- Encloses a zoom camera on a robot's tilting head, in clean air at up to 850 Pa above the outside.
- Camera: 50 mm wide, 56 high, 104 long, raised 6.35 mm off the floor for air to pass. Its lens ends 66 mm ahead of the middle.
- Behind the camera: a pressure sensor reaching 14 mm in from the rear closure.
- Below: a flat tilt block. Four M5 screws come up through it into the camera, ±46 mm along and ±18 mm across from the middle. The lead comes up 17 mm to the right of the middle, looking ahead, and the air comes up round it, for the hose ends in the block.
- On top: an M5 air outlet, with a flow switch 9 mm across and 16 mm long inside.
- Window and rear closure are made to suit.
- Room: 100 mm between the yoke's cheeks.
- Quantity: one a year.

One housing a year doesn't justify a special shape, and stock square tube already is a box with two open ends. The 88.9 mm size with a 3.175 mm wall leaves 5.5 mm to each cheek. Inside it is 82.5 mm high. Camera and feet take 62.3 mm, so the 16 mm flow switch fits above with 4 mm to spare.

The tube is sawn to 140 mm. The lens then ends 4 mm inside the front, and the rear sensor stops 4 mm short of the camera.

All else is drilling: four 5.5 mm holes in the floor for the camera's screws, a 12 mm hole for lead and air, and a 5 mm hole on top, 45 mm behind the middle, for the outlet. At each end, three 4.5 mm holes take screws into the closures. 6061-T6 resists weather, and the flat floor sits directly on the tilt block, bedded in liquid gasket because the air crosses that joint.

The part in build123d (millimetres):

```python
"""Camera housing. Square tube; z is the line of sight and y is up."""

from build123d import *

CAMERA_W, CAMERA_L = 88.9, 140
CAMERA_BLEED_Z = -45
CAMERA_SCREWS = [(x, y) for x in (-46, 46) for y in (-18, 18)]
CAMERA_WAY = -17
METRIC = {3: (0.5, 2.5, 3.4, 6.5), 4: (0.7, 3.3, 4.5, 8), 5: (0.8, 4.2, 5.5, 10), 6: (1, 5, 6.6, 11), 8: (1.25, 6.8, 9, 15), 10: (1.5, 8.5, 11, 18)}
UP = (0, 0, 1)
AHEAD = (1, 0, 0)
LEFT = (0, 1, 0)
RIGHT = (0, -1, 0)
HANGING = (Align.CENTER, Align.CENTER, Align.MAX)
CUT = Mode.SUBTRACT


def frame(origin, z=UP, x=None):
    return Plane(origin, x_dir=x or (AHEAD if abs(Vector(z).normalized().X) < 1e-9 else LEFT if abs(z[1]) < 1e-9 else UP), z_dir=z).location


def seats(out, points):
    """Places for holes or screws on a face that looks toward out."""
    return [frame(p, out) for p in points]


def holes(places, d, depth):
    with Locations(*places):
        Cylinder(d / 2, depth, align=HANGING, mode=CUT)


def cleared(places, m, depth, sink=0):
    holes(places, METRIC[m][2], depth)
    if sink:
        holes(places, METRIC[m][3], sink)


CAMERA_WALL, CAMERA_CAP_SCREW = 3.175, CAMERA_L / 2 - 6
CAMERA_IN = CAMERA_W / 2 - CAMERA_WALL


def camera_cap_seats(z):
    return [frame((s * CAMERA_W / 2, 0, z), (s, 0, 0)) for s in (-1, 1)] + seats(LEFT, [(0, CAMERA_W / 2, z)])


with BuildPart() as housing:
    with BuildSketch():
        RectangleRounded(CAMERA_W, CAMERA_W, 2 * CAMERA_WALL)
        RectangleRounded(2 * CAMERA_IN, 2 * CAMERA_IN, CAMERA_WALL, mode=CUT)
    extrude(amount=CAMERA_L / 2, both=True)
    cleared(seats(RIGHT, [(x, -CAMERA_W / 2, z) for z, x in CAMERA_SCREWS]), 5, CAMERA_WALL)
    holes(seats(RIGHT, [(CAMERA_WAY, -CAMERA_W / 2, 0)]), 12, CAMERA_WALL)
    holes(seats(LEFT, [(0, CAMERA_W / 2, CAMERA_BLEED_Z)]), 5, CAMERA_WALL)
    cleared(camera_cap_seats(CAMERA_CAP_SCREW) + camera_cap_seats(-CAMERA_CAP_SCREW), 4, CAMERA_WALL)

result = housing.part
```
